Two wheels keep a placing boom's outlet off the ground while a crane lays it down, and each runs on a short axle that sticks out from a 5 mm steel side plate. Distances are from that plate. The wheel has a plain bore of 40.2 mm and a hub 180 mm long; its tyre's inner face lies 10 mm outside the hub's inner end, and its middle 60 mm. A fixed disc, 22 mm from the tread, reaches 37.5 mm out; the tyre must stay outside it, so that mud can't pack between them. A 6 mm cap, 70 mm in diameter, holds the wheel on with an M16 × 30 bolt. The wheel takes 1.7 kN and only ever rolls slowly, in mud. Quantity: 120 a year.

Two diameters do the job. A 40 mm shank carries the wheel, and a 70 mm shoulder stands against the plate as a broad foot for the weld.

The shoulder is 28 mm long. With the hub pushed against it, the tyre's face is at 38 mm, just outside the disc's 37.5 mm. The shank is 181 mm long, 1 mm more than the hub, so the cap tightens on the axle's end and the wheel stays free.

At the shoulder, 1.7 kN × 60 mm bends a 40 mm bar to 16 MPa. Plain S355 is enough, and it welds well to the plate.

The outer end has an M16 thread 28 mm deep. The bolt reaches 24 mm into it through the cap.

Both diameters, the chamfers and the thread are turned and tapped in two set-ups.

The part in FreeCAD (millimetres):

```python
"""Stub axle."""

import FreeCAD as App
import Part
from FreeCAD import Vector

Z = Vector(0, 0, 1)
PITCH = 2  # ISO 261, coarse

AXLE_D = 40
HUB_L = 180
STUB_SHOULDER = 28

# An outside profile, large end first, with both ends chamfered: (diameter, z)
edge = 1
top = STUB_SHOULDER + HUB_L + 1
outside = (
    (70 - 2 * edge, 0),
    (70, edge),
    (70, STUB_SHOULDER),
    (AXLE_D, STUB_SHOULDER),
    (AXLE_D, top - edge),
    (AXLE_D - 2 * edge, top),
)
inside = ((0, 0), (0, top))

points = [Vector(d / 2, 0, z) for d, z in (*outside, *inside[::-1])]
half = Part.Face(Part.makePolygon(points + points[:1]))
axle = half.revolve(Vector(0, 0, 0), Z, 360)

# A blind thread has four pitches of core hole under it.
size, depth = 16, 28
at = Z * top
thread = Part.makeCylinder(size / 2, depth, at, -Z)
core = Part.makeCylinder((size - PITCH) / 2, depth + 4 * PITCH, at, -Z)

result = axle.cut(thread).cut(core).removeSplitter()
Part.show(result)
```
